Between the base of a ceiling-hung SCARA robot and its ceiling plate stands a hollow pedestal that also passes the cables. From the shoulder axis (y rearward) and the joint face with the base, M8 screws come up through a 12 mm flange at x ±76, y −15 and 145, with 6 mm dowels standing 6 mm proud at x ±76, y 65; the ceiling plate lies at 195 mm, centred on y 105, with a 50 mm bore 4 mm deep, and eight M10 screws and two 10 mm dowels share ten equal places on a 68 mm circle, the dowels on the x direction. A hose fitting with a 7 mm long M32 × 1.5 thread stands on the shoulder axis at 108 mm and its hose swings ±141° from straight ahead above, in an elbow at 139 mm that is 43 mm across at its end, 74 mm out, a cable bracket (two M4, x 54, y 63 and 81) and an earth terminal (M4, x −54, y 72) hang inside, and a crash twists the top with 1,050 N·m and tilts it with 900; 500 a year.

Twist and tilt from a crash decide the column; the swinging hose decides where it may stand. A sand casting in A356 gives a closed, hollow shape that milling from solid would waste metal on.

At 141° the end of the hose's elbow would pass the column as cast only 0.4 mm away, less than a sand casting varies. So the column is milled to a straight 88 mm from 115 to 165 mm above the joint face, with a 3 mm radius at the lower end; that gives 1.4 mm and leaves at least 10.6 mm of its 12 mm wall.

The column is 88 mm across at its top. For the column alone a 6 mm wall would do: the twist would give 1,050,000 / (2π × 41² × 6) = 17 MPa and the tilt 900,000 / (π × 41² × 6) = 28 MPa, both low for this alloy. But the column's wall ends at the housing's top, where the load steps 11 mm outward to the side walls. A 7 mm top would bear 28 × 6 × 11 / 2 / (7² / 6) = 113 MPa, and more toward the front, where less stands under it. That is too near the 165 MPa at which A356-T6 yields, and 6 mm walls under this top would bend with it: 28 × 6 × 11 / 2 / (6² / 6) = 154 MPa, which with the tilt's own 28 makes 182, past yield. So this top is 13 mm thick, and the column's wall is 12 mm, as are the housing's and the turret's walls for 40 mm below the top, with the added metal inside. At its foot the middle of the column's wall lies at a radius of 39.5 mm, and the top bears 900,000 / (π × 39.5²) × 11 / 2 / (13² / 6) = 36 MPa; the column's foot, which milling leaves 10.6 mm thick, bears 54 from this bending and 18 from the tilt itself, together 72 MPa.

Its head is 30 mm thick, so the M10 threads can be 23 mm deep. A 40 mm hole through it carries the core and lets the sand out. The two 10 mm dowels stand 14 mm proud and place the ceiling plate; the 3 mm spigot has 0.12 mm of play all round and only backs them up.

In front the body slopes down, and a turret stands out of the slope; its top is 12 mm thick and takes the whole M32 thread. One of the lower dowels gets a reamed hole and the other a slot that points at the first, so small errors in their distance do no harm.

The model, in FreeCAD:

```python
"""Pedestal. The joint face with the base lies at z = 178 (BASE_TOP); x and y count from the shoulder axis."""

import math
import FreeCAD as App
import Part
from FreeCAD import Vector

PITCH = {3: 0.5, 4: 0.7, 5: 0.8, 6: 1, 8: 1.25, 10: 1.5, 32: 1.5}  # ISO metric threads
FIT = 0.03  # the dowel slot is so much wider than its dowel
TIGHT = 0.02  # a hole that holds a dowel is so much smaller
PILOT_PLAY = 0.12  # on each side of the spigot
LEAD_IN = 0.5
DOWEL_FLOAT = 1  # the second dowel of a pair stands in a slot that points at the first and is so much longer than wide
WALL = 6  # of the castings
CAST_FILLET = 3
DRAFT = 1  # degrees, on the outside and in the room
BASE_HALF = 68.5  # half the width, at the joint face
BASE_NOSE_Y = 3  # centre of the round front
BASE_REAR = 155
BASE_TOP = 178
FLANGE_HALF = 83
FLANGE_FRONT = -26
FLANGE_REAR = 163
FLANGE_T = 12
FLANGE_CORNER = 7
FLANGE_BOLTS = [(s * 76, y) for y in (-15, 145) for s in (1, -1)]
FLANGE_DOWELS = [(s * 76, 65) for s in (1, -1)]
DOWEL_D, DOWEL_L = 6, 14
DECK = 286
DECK_T = 13
HOLD_WALL, HOLD_DEPTH = 12, 40  # the column's wall, and the walls that hold it, so far down from the deck's underside
PEDESTAL_NOSE = (-26, 39)  # centre and radius of the round front, on the flange
PEDESTAL_HALF = 65.5  # at the rear
RIDGE_Y, SLOPE_ANGLE = 43, 31
TURRET_NOSE = (-15, 32)
TURRET_HALF = 36
TURRET_T = 12
COLUMN_Y, COLUMN_D, COLUMN_TOP = 105, 88, 373
COLUMN_T = 30
COLUMN_NECK = 40
COLUMN_MILLED = (293, 343, 3)  # straight, where the hose's elbow swings past: from, to, radius at the lower end
COLUMN_SPIGOT = (50, 3)
COLUMN_PCD, COLUMN_PLACES = 68, 10
COLUMN_SCREW = 10
COLUMN_THREAD = 23
COLUMN_DOWEL, COLUMN_DOWEL_HELD = (10, 30), 16  # ISO 8734, and the depth to which it is pressed in
FITTING_THREAD = 32
BUNDLE_Y = 72
ANCHOR_SCREW_X = 54
ANCHOR_PITCH = 18


def tan(degrees):
    return math.tan(math.radians(degrees))


def polar(radius, degrees, centre=(0, 0)):
    return centre[0] + radius * math.cos(math.radians(degrees)), centre[1] + radius * math.sin(math.radians(degrees))


def circle_of(pcd, count, first=0, centre=(0, 0)):
    return [polar(pcd / 2, first + k * 360 / count, centre) for k in range(count)]


def holes(face, spots, d, depth):
    """Cylinders to cut. face: a height with the way it looks (+1 or -1)."""
    return [Part.makeCylinder(d / 2, depth, Vector(x, y, face[0]), Vector(0, 0, -face[1])) for x, y in spots]


def tapped(face, spots, m, depth, through=False):
    cutters = holes(face, spots, m, depth)
    if not through:
        cutters += holes(face, spots, m - PITCH[m], depth + 2 * PITCH[m])
    return cutters


def outline(rounds, z, inset=0):
    """The wire that runs counterclockwise around its rounded corners, each given as x, y, radius."""
    following = rounds[1:] + rounds[:1]
    normals = [math.atan2(y1 - y0, x1 - x0) - math.acos((r0 - r1) / math.hypot(x1 - x0, y1 - y0))
               for (x0, y0, r0), (x1, y1, r1) in zip(rounds, following)]
    arcs = []
    for k, (x, y, r) in enumerate(rounds):
        start = normals[k - 1]
        sweep = (normals[k] - start) % (2 * math.pi)
        circle = Part.Circle(Vector(x, y, z), Vector(0, 0, 1), r - inset)
        arcs.append(Part.ArcOfCircle(circle, start, start + sweep))
    edges = []
    for arc, after in zip(arcs, arcs[1:] + arcs[:1]):
        edges += [arc.toShape(), Part.LineSegment(arc.EndPoint, after.StartPoint).toShape()]
    return Part.Wire(edges)


def round_top(body, z, radius):
    return body.makeFillet(radius, [e for e in body.Edges if abs(e.CenterOfMass.z - z) < 0.01])


def drafted(rounds, z0, z1, angle, edge=0):
    """A body that narrows from its outline at z0 toward z1, where its edge is rounded."""
    body = Part.makeLoft([outline(rounds, z0), outline(rounds, z1, (z1 - z0) * tan(angle))], True, True)
    return round_top(body, z1, edge) if edge else body


FLANGE_OVER = BASE_TOP + FLANGE_T


def wedge(nose_y, nose_r, half, rear, corner):
    """A round front with straight flanks that run to a square rear."""
    lean = math.atan2(half, rear - nose_y) - math.asin(nose_r / math.hypot(half, rear - nose_y))
    x = half - corner * (1 + math.sin(lean)) / math.cos(lean)
    y = rear - corner
    return [(0, nose_y, nose_r), (x, y, corner), (-x, y, corner)]


def flange_outline():
    rise = FLANGE_FRONT - BASE_NOSE_Y
    angle = math.atan2(rise, FLANGE_HALF) - math.acos(BASE_HALF / math.hypot(rise, FLANGE_HALF))
    x = FLANGE_HALF - FLANGE_CORNER
    front = FLANGE_FRONT - FLANGE_CORNER * math.tan(angle / 2)
    rear = FLANGE_REAR - FLANGE_CORNER
    return [(0, BASE_NOSE_Y, BASE_HALF)] + [(px, py, FLANGE_CORNER) for px, py in ((x, front), (x, rear), (-x, rear), (-x, front))]


def above_slope(inset=0):
    """A block that stands on the slope."""
    block = Part.makeBox(400, 600, 300, Vector(-200, -300, -inset))
    block.rotate(Vector(0, 0, 0), Vector(1, 0, 0), SLOPE_ANGLE)
    block.translate(Vector(0, RIDGE_Y, DECK))
    return block


def housing_body(inset, bottom, deck):
    """The sloped housing alone; with an inset, the room in it."""
    low = (FLANGE_OVER - bottom) * tan(DRAFT) - inset
    rounds = wedge(PEDESTAL_NOSE[0], PEDESTAL_NOSE[1] + low, PEDESTAL_HALF + low, BASE_REAR + 2 + low, FLANGE_CORNER)
    body = drafted(rounds, bottom, deck, DRAFT, CAST_FILLET if inset else 2)
    return body.cut(above_slope(inset))


def pedestal_body(inset, bottom, deck, turret_top, column_top):
    """Sloped housing, turret and column; with an inset, the room in them."""
    low = (DECK - bottom) * tan(DRAFT) - inset
    rounds = wedge(TURRET_NOSE[0], TURRET_NOSE[1] + low, TURRET_HALF + low, RIDGE_Y + 2 * WALL, FLANGE_CORNER)
    turret = drafted(rounds, bottom, turret_top, DRAFT, CAST_FILLET if inset else 0)
    radius = COLUMN_D / 2 - inset + (COLUMN_TOP - FLANGE_OVER) * tan(DRAFT)
    height = column_top - FLANGE_OVER
    column = Part.makeCone(radius, radius - height * tan(DRAFT), height, Vector(0, COLUMN_Y, FLANGE_OVER))
    if inset:
        column = round_top(column, column_top, 2)
    return housing_body(inset, bottom, deck).fuse(turret).removeSplitter().fuse(column).removeSplitter()


def pedestal_skin():
    plate = Part.makeBox(3 * FLANGE_HALF, 3 * FLANGE_REAR, FLANGE_T, Vector(-1.5 * FLANGE_HALF, -1.5 * FLANGE_REAR, BASE_TOP))
    skin = pedestal_body(0, FLANGE_OVER, DECK, DECK, COLUMN_TOP).fuse(plate).removeSplitter()
    for z in (FLANGE_OVER, DECK):
        level = [f for f in skin.Faces if f.BoundBox.ZLength < 0.1 and abs(f.CenterOfMass.z - z) < 0.01]
        skin = skin.makeFillet(CAST_FILLET, [e for f in level for w in f.Wires if not w.isSame(f.OuterWire) for e in w.Edges])
    return skin.common(drafted(flange_outline(), BASE_TOP, COLUMN_TOP, DRAFT))


def pedestal_room(bottom=BASE_TOP):
    """It is narrower at the top, between the thick walls that hold the column."""
    room = pedestal_body(HOLD_WALL, bottom, DECK - DECK_T, DECK - TURRET_T, COLUMN_TOP - COLUMN_T)
    return room.fuse(housing_body(WALL, bottom, DECK - DECK_T - HOLD_DEPTH)).removeSplitter()


def column_cut():
    """What is milled off the column."""
    low, high, corner = COLUMN_MILLED
    foot = Vector(0, COLUMN_Y, low)
    ring = Part.makeCylinder(COLUMN_D / 2 + 2 * corner, high - low, foot).cut(Part.makeCylinder(COLUMN_D / 2, high - low, foot))
    inner = [e for e in ring.Edges if abs(e.CenterOfMass.z - low) < 0.01 and e.Curve.Radius < COLUMN_D / 2 + corner]
    return ring.makeFillet(corner, inner)


COLUMN_BOLTS = [spot for k, spot in enumerate(circle_of(COLUMN_PCD, COLUMN_PLACES, 0, (0, COLUMN_Y))) if k % (COLUMN_PLACES // 2)]
COLUMN_DOWELS = circle_of(COLUMN_PCD, 2, 0, (0, COLUMN_Y))  # in the two places that are left
ANCHOR_SCREWS = [(ANCHOR_SCREW_X, BUNDLE_Y + s * ANCHOR_PITCH / 2) for s in (1, -1)]
PEDESTAL_BOLT_HOLES = tapped((BASE_TOP, -1), FLANGE_BOLTS, 8, FLANGE_T, True)
PEDESTAL_DOWEL_HOLE = holes((BASE_TOP, -1), FLANGE_DOWELS[:1], DOWEL_D, DOWEL_L / 2 + 1)
PEDESTAL_ANCHOR_HOLES = tapped((BASE_TOP, -1), ANCHOR_SCREWS, 4, 7)
PEDESTAL_EARTH_HOLE = tapped((BASE_TOP, -1), [(-ANCHOR_SCREW_X, BUNDLE_Y)], 4, 8.5)
COLUMN_HOLES = tapped((COLUMN_TOP, 1), COLUMN_BOLTS, COLUMN_SCREW, COLUMN_THREAD)
COLUMN_DOWEL_HOLES = holes((COLUMN_TOP, 1), COLUMN_DOWELS, COLUMN_DOWEL[0] - TIGHT, COLUMN_DOWEL_HELD)
TURRET_HOLE = tapped((DECK, 1), [(0, 0)], FITTING_THREAD, TURRET_T, True)


def dowel_slot(spot, wider=0):
    """The outline of the slot that takes the place of that dowel hole; both dowels stand on a line along x."""
    return [(spot[0] + s * DOWEL_FLOAT / 2, spot[1], (DOWEL_D + FIT) / 2 + wider) for s in (-1, 1)]


pedestal = pedestal_skin().cut(pedestal_room()).cut(column_cut())

# spigot for the ceiling plate, and the neck that carried the core
spigot = Part.makeCylinder(COLUMN_SPIGOT[0] / 2 - PILOT_PLAY, COLUMN_SPIGOT[1], Vector(0, COLUMN_Y, COLUMN_TOP))
spigot = spigot.makeChamfer(LEAD_IN, [e for e in spigot.Edges if abs(e.CenterOfMass.z - COLUMN_TOP - COLUMN_SPIGOT[1]) < 0.01])
pedestal = pedestal.fuse(spigot).removeSplitter()
pedestal = pedestal.cut(Part.makeCylinder(COLUMN_NECK / 2, 2 * COLUMN_T, Vector(0, COLUMN_Y, COLUMN_TOP - COLUMN_T)))

for pattern in (PEDESTAL_BOLT_HOLES, PEDESTAL_DOWEL_HOLE, PEDESTAL_ANCHOR_HOLES, PEDESTAL_EARTH_HOLE, COLUMN_HOLES, COLUMN_DOWEL_HOLES, TURRET_HOLE):
    for cutter in pattern:
        pedestal = pedestal.cut(cutter)

slot = Part.Face(outline(dowel_slot(FLANGE_DOWELS[1]), BASE_TOP)).extrude(Vector(0, 0, DOWEL_L / 2 + 1))
lead_in = drafted(dowel_slot(FLANGE_DOWELS[1], LEAD_IN), BASE_TOP, BASE_TOP + LEAD_IN, 45)
pedestal = pedestal.cut(slot).cut(lead_in)

result = pedestal.removeSplitter()
Part.show(result)
```
